Design the wheel and shaft that pass a robot wrist's last drive into its tilting housing. It also carries one side of that housing.

Distances run along the tilt axis from the wrist centre. A mitre gear, bore 15 with a 5 mm key, sits from 14 to 26.5, then a 0.5 shim. A taper roller bearing, bore 25, sits from 27 to 42, then another 0.5 shim. A double-row bearing, bore 25, sits from 58.4 to 79. The tilting housing ends at 44, radius 29. The fixed barrel has radius 52 and its floor at 60.

The driving pinion's axis lies at 42, offset 20 mm: below the tilt axis, seen from the wrist centre with the pinion's shank to the right. Its left-hand two-start thread has 30° flanks and a 12° taper, with pitch radius 6.6 and a thickness of 2.05 at 37 mm from the tilt axis, and spans 27 to 46 mm. Ratio 15.5:1.

Peak torque is 28 N m, reversing, in oil. Teeth can't be ground after hardening. Make 200 a year.

Two thread starts and 15.5:1 give 31 teeth. The pinion's thread sweeps radii of about 34 to 50 mm, so the teeth lie on a coned face from 32 to 49 mm. That leaves 3 mm to the barrel's wall, and the back, at 57, leaves 3 mm to its floor.

Wheel and shaft are one piece, so no joint between them can slip or run out. The seats step down toward the wrist centre: 25 mm for the taper bearing, then 15 mm with a keyway for the mitre gear. Behind the wheel, a 31 mm shoulder meets the double-row bearing. A ring-shaped relief inside the teeth lets the cutter run out before it reaches the shaft.

Hardening would move finished flanks, so the part is turned from steel that arrives at 450 HB. The grooves are cut to size with a 60° carbide cutter, which fits the 30° flanks. The seats are then ground true to the teeth, and phosphate helps these run in.

The part in CadQuery (millimetres):

```python
"""Turn hypoid wheel. The origin is the wrist centre, and the brief's distances run from it toward -Z."""

import math
import cadquery as cq

SNUG = 0.01
TIGHT = 0.02
HUB_GRIP = 0.03
SHIM = 0.5
EDGE = 0.3


def polar(r, angle):
    return r * math.cos(math.radians(angle)), r * math.sin(math.radians(angle))


GEAR_CENTRES = 1.5 * (31 + 31) / 2
TRUNNION_Y = 79
TILT_BEARING = (25, 47, 15)
WHEEL_BEARING = (25, 52, 20.6)
WORM_STARTS, WHEEL_TEETH, HYPOID_OFFSET, FLANK_ANGLE = 2, 31, 20, 30
HYPOID_PLAY = 0.04
WORM_MID = 37
WORM_R = 6.6
WORM_TOOTH = 2.05
(WHEEL_R, WHEEL_RIM_Y), (WHEEL_HUB_R, WHEEL_TOE_Y) = (49, 49.2), (32, 45.1)
TURN_WHEEL_BACK = 57
HYPOID_RATIO, WORM_Y = WHEEL_TEETH / WORM_STARTS, math.sqrt(GEAR_CENTRES ** 2 - HYPOID_OFFSET ** 2)
MITRE_SEAT = 27

WHEEL_KEY = (15, -20.5, 10)
KEY_WIDTH, KEY_SUNK = 5, 3  # DIN 6885: width, depth in the shaft
FLANK_SLOPE = math.tan(math.radians(FLANK_ANGLE))


def flank_rise(side):
    """The lead for each radian of the thread's flank toward the shank (1) or the tip (-1)."""
    return HYPOID_OFFSET / (HYPOID_RATIO - side / FLANK_SLOPE)


def thread_flank(side, r, angle):
    """Where along the pinion a flank lies, at a radius and an angle in radians."""
    rise = flank_rise(side)
    here, pitch = (math.acos(min(rise / FLANK_SLOPE / radius, 1)) for radius in (r, WORM_R))
    return WORM_MID + rise * angle + side * (WORM_TOOTH / 2 - rise * (math.tan(here) - here - math.tan(pitch) + pitch))


def groove_point(r, hand):
    """The bottom of a wheel's groove at a radius, and the directions in which its two flanks rise from there."""
    flanks = []
    for side in (1, -1):
        base = flank_rise(side) * HYPOID_RATIO
        unwound = math.sqrt(r * r - base * base) - thread_flank(side, 1, side * math.pi / 2) - side * HYPOID_PLAY / 2
        flanks.append((math.asin(base / r), unwound / base, side * FLANK_SLOPE / base))
    (lean, turn, rate), other = flanks
    depth = (other[0] + other[1] - lean - turn) / (rate - other[2])
    angle = lean + turn + rate * depth
    rises = [
        cq.Vector(*polar(math.copysign(FLANK_SLOPE, rate), hand * math.degrees(angle - lean)), 1)
        for lean, _, rate in flanks
    ]
    return cq.Vector(*polar(r, hand * math.degrees(angle)), -WORM_Y - depth), rises


GROOVE_RADII = range(WHEEL_HUB_R - 3, WHEEL_R + 5)

# radii and heights of the blank's steps
FOOT_R, FOOT_Z = (25 + SNUG) / 2, 0.5 - TRUNNION_Y
SHOULDER_R, SHOULDER_Z = 31 / 2, WHEEL_BEARING[2] - TRUNNION_Y
COLLAR_Z = -MITRE_SEAT - TILT_BEARING[2] - SHIM
SEAT_R = (25 + TIGHT) / 2
HUB_R, HUB_Z = (15 + HUB_GRIP) / 2, -14

TURN_WHEEL_BLANK = [
    (0, FOOT_Z),
    (FOOT_R - EDGE, FOOT_Z),
    (FOOT_R, FOOT_Z + EDGE),
    (FOOT_R, SHOULDER_Z),
    (SHOULDER_R - EDGE, SHOULDER_Z),
    (SHOULDER_R, SHOULDER_Z + EDGE),
    (SHOULDER_R, -TURN_WHEEL_BACK),
    (WHEEL_R - EDGE, -TURN_WHEEL_BACK),
    (WHEEL_R, -TURN_WHEEL_BACK + EDGE),
    (WHEEL_R, -WHEEL_RIM_Y),
    (WHEEL_HUB_R + 0.3, -WHEEL_TOE_Y),
    (SHOULDER_R, -WHEEL_TOE_Y),
    (SHOULDER_R, COLLAR_Z - EDGE),
    (SHOULDER_R - EDGE, COLLAR_Z),
    (SEAT_R, COLLAR_Z),
    (SEAT_R, -MITRE_SEAT - EDGE),
    (SEAT_R - EDGE, -MITRE_SEAT),
    (HUB_R, -MITRE_SEAT),
    (HUB_R, HUB_Z - EDGE),
    (HUB_R - EDGE, HUB_Z),
    (0, HUB_Z),
]

wheel = cq.Workplane("XZ").polyline(TURN_WHEEL_BLANK).close().revolve(360, (0, 0, 0), (0, 1, 0))

relief = (
    cq.Workplane("XY", origin=(0, 0, -WHEEL_RIM_Y))
    .circle(WHEEL_HUB_R)
    .circle(WHEEL_HUB_R - 10)
    .extrude(1 - WHEEL_TOE_Y + WHEEL_RIM_Y)
)

shaft, key_z, key_length = WHEEL_KEY
keyway = (
    cq.Workplane("YZ", origin=(shaft / 2 - KEY_SUNK, 0, key_z))
    .slot2D(key_length, KEY_WIDTH - TIGHT, 90)  # DIN 6885, P9: it grips the key
    .extrude(KEY_SUNK)
)

stations = [groove_point(r, -1) for r in GROOVE_RADII[::2]]
groove = cq.Solid.makeLoft(
    [cq.Wire.makePolygon([at, *(at + rise * 4 for rise in rises)], close=True) for at, rises in stations]
)
grooves = (
    cq.Workplane("XY")
    .polarArray(0, 0, 360, WHEEL_TEETH)
    .eachpoint(lambda loc: groove.moved(loc))
)

result = wheel.cut(relief).cut(keyway).cut(grooves)
```
